A small track wheel turns between the two side plates of a rocker. This part carries the wheel's bearing and ties the plates together.

Distances are from the middle between the plates.

- The plates are 5 mm thick, with inner faces 18 mm to each side and 8.5 mm holes that the part has to line up.
- The bearing has a 12 mm bore, is 15.9 mm wide, and starts 8.5 mm inboard of the middle. Its inner ring is 18.4 mm across.
- A loose spacer ring, 12.2 mm in the bore, fills the space from the bearing to the outboard plate.
- The inner ring has to be clamped, and the wheel must be replaceable with hand tools.
- Worst load: 2.3 kN across the axle at the bearing.
- In a skid turn the track's guide lugs also tip the wheel with 14 N m.
- Mud and water.
- The yearly number is 1,600.

The axle acts as a spacer, a bearing seat and a dowel at once, all on one line, so it is turned from bar in free-cutting steel.

A 16 mm collar fills the inboard side and backs the bearing, staying under the ring's 18.4 mm. The 12 mm seat carries the bearing and the spacer. It ends 0.3 mm short of the outboard plate, so the plate presses on the spacer and clamps the ring.

Spigots of 8.4 mm stand 4.5 mm deep in the 5 mm plates and line them up. An M6 thread, 17.5 mm deep in each end, takes a screw that pulls the plate on.

The threads stop short of the middle, where bending is greatest: 2,300 N x 41 mm / 4 = 23.6 N m, or 139 MPa in solid 12 mm. If the lugs tip the wheel at the same moment, half of their 14 N m adds to this: 30.6 N m, or 180 MPa. Drawn bar of this steel yields above 300 MPa. Zinc keeps off rust.

The part in FreeCAD (millimetres):

```python
"""Bogie axle."""

import FreeCAD as App
import Part
from FreeCAD import Vector

SIDES = (1, -1)
LEAD_IN = 0.5
PLATE = 5
PIN_PLAY = 0.1
SPIGOT_L = PLATE - 0.5
BEARINGS = {"6002": (15, 20.4, 32, 9), "6003": (17, 22.8, 35, 10), "6005": (25, 32, 47, 12), "3201": (12, 18.4, 32, 15.9)}  # bore, inner ring, outside, width
ROCKER_V = 18
BOGIE_SEAT = (-8.5, -8.5 + BEARINGS["3201"][3])  # a double-row angular contact bearing takes the 14 N m that the lugs put on a wheel in a skid turn
BOGIE_COLLAR_D, BOGIE_SPIGOT_D, BOGIE_AXLE_THREAD = 16, 8.5, 17.5


def stepped(*steps):
    """The half section of a round piece from (diameter, z from, z to) steps, with a lead-in on each outside corner."""
    line = [(0, steps[0][1])]
    for k, (d, a, b) in enumerate(steps):
        line += [(d / 2 - LEAD_IN, a), (d / 2, a + LEAD_IN)] if k == 0 or steps[k - 1][0] < d - 2 * LEAD_IN else [(d / 2, a)]
        line += [(d / 2, b - LEAD_IN), (d / 2 - LEAD_IN, b)] if k == len(steps) - 1 or steps[k + 1][0] < d - 2 * LEAD_IN else [(d / 2, b)]
    line += [(0, steps[-1][2]), line[0]]
    return Part.Face(Part.makePolygon([Vector(x, 0, z) for x, z in line]))


def drilled(d, at, way, depth):
    """A hole of full diameter to depth, from the point at along way."""
    return Part.makeCylinder(d / 2, depth, Vector(*at), Vector(*way))


spigot, seat, end = BOGIE_SPIGOT_D - PIN_PLAY, ROCKER_V - 0.3, ROCKER_V + SPIGOT_L
section = stepped((spigot, -end, -ROCKER_V), (BOGIE_COLLAR_D, -ROCKER_V, BOGIE_SEAT[0]), (BEARINGS["3201"][0], BOGIE_SEAT[0], seat), (spigot, seat, end))
part = section.revolve(Vector(0, 0, 0), Vector(0, 0, 1), 360)
for s in SIDES:
    part = part.cut(drilled(6, (0, 0, s * end), (0, 0, -s), BOGIE_AXLE_THREAD))

result = part
Part.show(result)
```
